Design the head of a tin toy robot, with a nose on its face. Datum: the ridge of the torso's top, z up; angles run from the nose.

The torso's top falls 2 degrees to front and rear of that ridge. Two steel tabs, 3.2 x 0.6 mm, come up at 6.6 mm left and right and are folded toward each other inside the head, so a tool must reach them from above. A cap then closes the top: its skirt has a 32.7 mm bore, its brim's underside lies at z = 25.75, and three tabs fold inward just under z = 23.

The mouth is curved to a wall of 14.3 mm outside radius and has 2.3 mm high tabs at ±38 degrees, z = 9. Each eye, at ±52 degrees and z = 18.2, has two tabs 2.8 mm high, 3.7 mm to either side. The ears need 2.1 mm holes at ±90 degrees, z = 17.5.

The toy weighs about 1 N and will be lifted by its head. 16,000 a year, for indoor use.

An open cup answers most of this: the neck tabs are folded from above, and the cap comes last. I draw it from 0.25 mm DC01, painted flat, in three steps. Two cones, the upper one short and flatter, lead from a floor of 8.6 mm radius to the 14.3 mm wall. At z = 23 the wall turns out into a flange and then up into a lip. The lip centres the cap's skirt, and the cap's tabs fold under the flange.

A flat floor would rock on the torso's ridge. Two shallow dimples, 6 mm before and behind it, stand on the slopes.

The slots for one eye and one end of the mouth are all cut square to a single direction, 45 degrees from the nose, so one cam pierces them on each side. The floor has two slots of 1.1 x 3.5 mm for the neck tabs. The nose stands 1.5 mm out of the wall and would lock the cup on its draw tools, so it is embossed afterwards.

The part in CadQuery (millimetres):

```python
"""Head. A drawn cup; the nose is pushed out afterwards. The motor's neck tabs come up through its floor."""

import math
import cadquery as cq

TIN = 0.25
SHELL_DRAFT = 2
HEAD_R, NECK_R, CHIN_R = 14.3, 8.6, 12.6
CHIN_H, JAW_H, RIM_H = 3.2, 3.9, 23  # above the top of the torso
HEAD_ROUND = 0.7
BRIM_R = 16.6
BRIM_H = 3
CAP_ROUND = 1
DIMPLE_Y, DIMPLE_R = 6, 3  # two dimples in its floor stand on the slopes of the torso's top
NOSE_Z, NOSE_H, NOSE_W, NOSE_OUT, NOSE_BLEND = 11.8, 7, 4.6, 1.5, 0.8
EYE_Z = 18.2
EYE_AT = 52
EYE_SLOT_AT = 16
EYE_SLOT_W = 1.6
EYE_SLOT_H = 3.8
MOUTH_Z = 9
MOUTH_SLOT_AT, MOUTH_SLOT_W, MOUTH_SLOT_H = 38, 1.7, 2.6
SLOT_CAM_AT = 45  # the slots of each side are pierced from this direction
EAR_Z = 17.5
EAR_HOLE = 2.1
FRAME_T = 0.6
FRAME_IN = 6.3
FRAME_TAB_W = 3.2
FRAME_SLOT = 1.1
PLATE_X = FRAME_IN + FRAME_T / 2
TAB_SLOT = (FRAME_SLOT, FRAME_TAB_W + 0.3)  # in tinplate, for a tab of the motor


def sin(angle):
    return math.sin(math.radians(angle))


def cos(angle):
    return math.cos(math.radians(angle))


def tan(angle):
    return math.tan(math.radians(angle))


def left_of(direction):
    return cq.Vector(-direction.y, direction.x, 0)


def strip_side(points, radius, offset):
    """One side of a strip, so far to the left of its middle line: its start, three points of each bend, its end."""
    points = [cq.Vector(x, y, 0) for x, y in points]
    legs = [(b - a).normalized() for a, b in zip(points, points[1:])]
    side = [points[0] + left_of(legs[0]) * offset]
    for corner, before, after in zip(points[1:], legs, legs[1:]):
        turn = math.copysign(1, before.cross(after).z)
        inward = (after - before).normalized()
        center = corner + inward * (2 * radius / (before + after).Length)
        for direction in (left_of(before) * turn, inward, left_of(after) * turn):
            side.append(center - direction * (radius - turn * offset))
    side.append(points[-1] + left_of(legs[-1]) * offset)
    return side


def strip(points, radius, thick=TIN):
    """The section of a strip that is bent at each point of its middle line, with that inside radius."""
    left, right = [strip_side(points, radius + thick / 2, way * thick / 2) for way in (1, -1)]
    section = cq.Workplane("XZ").moveTo(right[0].x, right[0].y)
    for side in (left, right[::-1]):
        section = section.lineTo(side[0].x, side[0].y)
        for start, mid, end in zip(side[1:-1:3], side[2:-1:3], side[3:-1:3]):
            section = section.lineTo(start.x, start.y).threePointArc((mid.x, mid.y), (end.x, end.y))
        section = section.lineTo(side[-1].x, side[-1].y)
    return section.close()


def head_profile():
    wall, lip = HEAD_R - TIN / 2, BRIM_R - 1.5 * TIN - 0.03
    return [(0, TIN / 2), (NECK_R, TIN / 2), (CHIN_R, CHIN_H), (wall, JAW_H), (wall, RIM_H + TIN / 2), (lip, RIM_H + TIN / 2), (lip, RIM_H + BRIM_H - CAP_ROUND)]


def nose_form(inset):
    sections = []
    for z, width, out in ((NOSE_Z + inset, NOSE_W, NOSE_OUT), (NOSE_Z + NOSE_H, NOSE_W - 0.6, -0.1)):
        tip, root, half = -HEAD_R - out + inset, 1.2 - HEAD_R, width / 2 - inset
        points = [(1 - half, tip), (half - 1, tip), (half + 0.4, root), (-half - 0.4, root), (1 - half, tip)]
        section = cq.Sketch().polygon(points).vertices("<Y").fillet(0.8 - inset).reset()
        sections.append(section.moved(cq.Location(cq.Vector(0, 0, z))))
    return cq.Workplane("XY").placeSketch(*sections).loft()


def facing(angle, z):
    """A place on the head's wall, so many degrees from the nose: z points out, y up."""
    return cq.Workplane(
        cq.Plane(
            origin=(HEAD_R * sin(angle), -HEAD_R * cos(angle), z),
            xDir=(cos(angle), sin(angle), 0),
            normal=(sin(angle), -cos(angle), 0),
        )
    )


def head_slots(side):
    """For the tabs of one eye and of one end of the mouth: degrees from the nose, height, and the slot's size."""
    eye = [(side * (EYE_AT + way * EYE_SLOT_AT), EYE_Z, EYE_SLOT_W, EYE_SLOT_H) for way in (1, -1)]
    return [*eye, (side * MOUTH_SLOT_AT, MOUTH_Z, MOUTH_SLOT_W, MOUTH_SLOT_H)]


def dimples(inset):
    below = cq.Workplane("XY", origin=(0, 0, TIN / 2 + inset - DIMPLE_R)).box(20, 20, DIMPLE_R, centered=(True, True, False))
    return (
        cq.Workplane("XY", origin=(0, 0, DIMPLE_R - DIMPLE_Y * tan(SHELL_DRAFT)))
        .pushPoints([(0, side * DIMPLE_Y) for side in (1, -1)])
        .sphere(DIMPLE_R - inset, direct=cq.Vector(0, 1, 0))
        .intersect(below)
    )


def head_cup():
    cup = strip(head_profile(), radius=HEAD_ROUND).revolve(360, (0, 0, 0), (0, 1, 0))
    return cup.union(dimples(0)).cut(dimples(TIN))


def at_nose_root(edge):
    """Whether the edge is one where the nose meets the outside of the wall."""
    ends = (edge.startPoint(), edge.endPoint())
    return edge.Center().y < 2 - HEAD_R and all(abs(math.hypot(p.x, p.y) - HEAD_R) < 0.005 for p in ends)


embossed = True

head = head_cup()
if embossed:
    head = head.union(nose_form(0).cut(cq.Workplane("XY").circle(HEAD_R - TIN / 2).extrude(RIM_H)))
    head = head.edges().filter(at_nose_root).fillet(NOSE_BLEND)
    head = head.cut(nose_form(TIN))
for side in (1, -1):
    for at, z, width, height in head_slots(side):
        across = HEAD_R * sin(at - side * SLOT_CAM_AT)
        head = head.cut(facing(side * SLOT_CAM_AT, z).center(across, 0).box(width, height, 6))
    head = head.cut(facing(side * 90, EAR_Z).circle(EAR_HOLE / 2).extrude(1, both=True))
head = head.cut(cq.Workplane("XY").rarray(2 * PLATE_X, 1, 2, 1).box(*TAB_SLOT, 2))

result = head
```
